This gear turns the steered drive wheel of a pallet truck and joins the drive unit to its slewing bearing. Heights are from the drive unit's flange, radii from the steering axis.

- Below: flange of 140 mm diameter with a 60 mm pilot, 14 high, and six M8 threads on a 75 circle.
- Above, at height 22: bearing inner ring, 90 bore and 150 outside, with twelve M8 threads on a 112 circle, every second one free for this joint. The outer ring beyond it stands still.
- Pinion: 20 teeth, module 2, 20°, 24 wide, 143 from the axis, level with heights -2 to 22.
- Steering torque 230 N m, 460 at peak. Wheel load 6.9 kN.
- A proximity switch at radius 114, height 26, needs a steel target about 2 mm away. With the wheel straight ahead, the switch is in line with one of the flange's M8 threads.
- Free radius: 130.
- 300 a year, indoors near the floor.

Pinion and centre distance call for 123 teeth. At peak the tooth force is 460 N m / 0.123 m = 3.7 kN, about 210 MPa at the root over a 20 mm face. C45 with induction-hardened teeth takes that, and at 300 a year I turn the blank and hob it.

The gear lies in the wheel's load path, so it is a solid disc rather than a rim with spokes. A 60 bore takes the drive unit's pilot, and a 6 mm high spigot of 89.96 centres the bearing. Around the spigot a boss stands 2 mm up and touches only the inner ring, so the gear's upper face runs 2 mm clear of the fixed outer ring.

Six screws into the bearing come from below, where the drive unit's flange covers them, so their heads are countersunk under the face. Six plain 9 mm holes on the 75 circle pass the drive unit's screws. An M4 thread at radius 114 takes a screw whose head is the switch's target.

The model, in CadQuery:

```python
"""Ring gear."""

import math
import cadquery as cq

PITCH = {3: 0.5, 4: 0.7, 5: 0.8, 6: 1, 8: 1.25, 10: 1.5, 12: 1.75, 16: 2, 20: 2.5}  # ISO metric coarse
CLEAR = {3: 3.4, 4: 4.5, 5: 5.5, 6: 6.6, 8: 9, 10: 11, 12: 13.5, 16: 17.5}  # ISO 273 medium
SUNK_HEAD, SUNK_BY = {8: 17.9, 10: 22.4, 12: 26.9}, 0.5  # ISO 10642, and how far it lies under the face
GEAR_W = 20
GEAR_HUB = 2
GEAR_BORE = 60
MODULE = 2
GEAR_TEETH = 123
BACKLASH = 0.1
GEAR_SPIGOT_H = 6
SLEW_BORE = 90
SLEW_INNER_PCD = 112
GEARBOX_PCD = 75
SLEW_SPIGOT = SLEW_BORE - 0.04
ZERO_R, ZERO_ANGLE = 114, 60


def polar(radius, angle):
    return (radius * math.cos(math.radians(angle)), radius * math.sin(math.radians(angle)))


def revolved(profile):
    """Turns an outline of (radius, z) about z."""
    return cq.Workplane("XZ").polyline(profile).close().revolve(360, (0, 0, 0), (0, 1, 0))


def gear_outline(teeth):
    """Involute teeth at 20 degrees, with a gap on +x."""
    pitch_r = MODULE * teeth / 2
    base_r, tip_r, root_r = pitch_r * math.cos(math.radians(20)), pitch_r + MODULE, pitch_r - 1.25 * MODULE

    def half_tooth(r):
        pressure = math.acos(min(base_r / r, 1))
        return math.degrees((math.pi * MODULE / 2 - BACKLASH) / (2 * pitch_r) + math.tan(math.radians(20)) - math.radians(20) - math.tan(pressure) + pressure)

    foot, flank, tip = half_tooth(root_r), half_tooth(pitch_r), half_tooth(tip_r)
    wire = cq.Workplane("XY").moveTo(*polar(root_r, 180 / teeth - foot))
    for k in range(teeth):
        middle = 360 * (k + 0.5) / teeth
        wire = (
            wire.threePointArc(polar(pitch_r, middle - flank), polar(tip_r, middle - tip))
            .threePointArc(polar(tip_r, middle), polar(tip_r, middle + tip))
            .threePointArc(polar(pitch_r, middle + flank), polar(root_r, middle + foot))
            .threePointArc(polar(root_r, middle + 180 / teeth), polar(root_r, middle + 360 / teeth - foot))
        )
    return wire.close()


ZERO_AT = polar(ZERO_R, ZERO_ANGLE)

hub, spigot, top = SLEW_INNER_PCD / 2 + 12, SLEW_SPIGOT / 2, GEAR_W + GEAR_HUB
end = top + GEAR_SPIGOT_H
below = cq.Workplane(cq.Plane(origin=(0, 0, 0), xDir=(1, 0, 0), normal=(0, 0, -1)))

gear = (
    gear_outline(GEAR_TEETH)
    .extrude(GEAR_W)
    .union(revolved([(0, GEAR_W), (hub + 2 * GEAR_HUB, GEAR_W), (hub, top), (spigot, top), (spigot, end - 1), (spigot - 1, end), (0, end)]))
    .cut(revolved([(0, 0), (GEAR_BORE / 2 + 0.8, 0), (GEAR_BORE / 2, 0.8), (GEAR_BORE / 2, end), (0, end)]))
)

# Through holes from below for countersunk screws, and those of the gearbox
gear = (
    gear.copyWorkplane(below)
    .polarArray(SLEW_INNER_PCD / 2, 30, 360, 6)
    .cskHole(CLEAR[8], SUNK_HEAD[8] + 2 * SUNK_BY, 90)
    .copyWorkplane(below)
    .polarArray(GEARBOX_PCD / 2, 0, 360, 6)
    .hole(CLEAR[8])
)

# Tapped hole for the zero switch's target; the core is drilled three pitches deeper
gear = (
    gear.copyWorkplane(cq.Workplane("XY", origin=(0, 0, GEAR_W)))
    .pushPoints([ZERO_AT])
    .cboreHole(4 - PITCH[4], 4, 10, 10 + 3 * PITCH[4])
)

result = gear
```
